Drinks fall over in our delivery robot's bin. We want a loose insert that keeps four bottles or cups upright, and that staff can drop in or lift out by hand.

From the point of the bin's floor under the middle of its mouth: the floor is flat for 120 mm fore and aft and 115 mm to each side, with corners of about R40. Three ribs run fore and aft, at the middle and 98 mm to each side. They are 12 mm high, about 26 mm wide at the foot and 178 mm long, with small fillets around them. The insert must pass a mouth of 222 x 275 mm with R51 corners.

Bottles are 65 mm across and cups a little more; the whole load is 4.5 kg at most. The robot brakes at about 1.8 m/s². Spills get wiped up with a cloth. 200 a year.

One bent sheet does this: a top plate with four holes on two legs. I use 3 mm ABS, laser cut and bent hot. It wipes clean and needs no tool.

The top stands 68 mm above the floor, high enough to hold a bottle well up its side. The holes are 74 mm, which leaves 9 mm of play for a 65 mm bottle and room for a cup. Across the bin they are 98 mm apart, the same as the ribs, so each bottle stands on flat floor between two ribs. Fore and aft they are 86 mm apart, with 12 mm of sheet between them.

The legs stand across the ends of the ribs, 187 mm apart inside, against ribs of 178 mm. When the robot brakes, the ribs stop the insert within about 4 mm of its middle position, so it needs no fastening. At 193 x 224 mm outside, it drops straight through the mouth.

The model, in FreeCAD:

```python
"""Bin insert. Drops in through the neck and keeps drinks upright; its legs straddle the ends of the floor's ribs.

x is forward, y left, z up, from the robot's origin: the point of the bin's floor under the middle of its mouth is at (-48.5, 0, 413.5)."""

import FreeCAD as App
import Part
from FreeCAD import Vector

WALL = 3  # the sheet's thickness
BOND = 0.1  # gap drawn between the legs and the bin's floor
FAR = 400  # length of the holes' cut, well past the top plate
BIN_Z = 410
BIN_WALL = 3.5
NECK = (-163, 66, 141, 55)  # back, front, half width, corner radius
INSERT, CUP_D, CUP_PITCH = (190, 224, 70), 74, (86, 98)  # holds four cups or bottles


def folded(side, thickness, width):
    """A strip bent down at both ends along the middle line at a radius of its thickness, width / 2 to each side of the XZ plane."""
    (half, top), (_, bottom) = side

    def block(offset, radius):
        """The space under the middle line moved out by offset, its top edges rounded."""
        x = half + offset
        box = Part.makeBox(2 * x, width, top + offset - bottom, Vector(-x, -width / 2, bottom))
        bends = [e for e in box.Edges
                 if e.BoundBox.YLength > width / 2 and e.CenterOfMass.z > (bottom + top) / 2]
        return box.makeFillet(radius, bends)

    return block(thickness / 2, 2 * thickness).cut(block(-thickness / 2, thickness))


INSERT_X, INSERT_SIDE = sum(NECK[:2]) / 2, [(INSERT[0] / 2, BIN_Z + INSERT[2]), (INSERT[0] / 2, BIN_Z + BIN_WALL + BOND)]

strip = folded(INSERT_SIDE, WALL, INSERT[1]).translated(Vector(INSERT_X, 0, 0))
holes = [Part.makeCylinder(CUP_D / 2, FAR, Vector(INSERT_X + x * CUP_PITCH[0] / 2, y * CUP_PITCH[1] / 2, BIN_Z))
         for x in (-1, 1) for y in (-1, 1)]

result = strip.cut(holes)
Part.show(result)
```
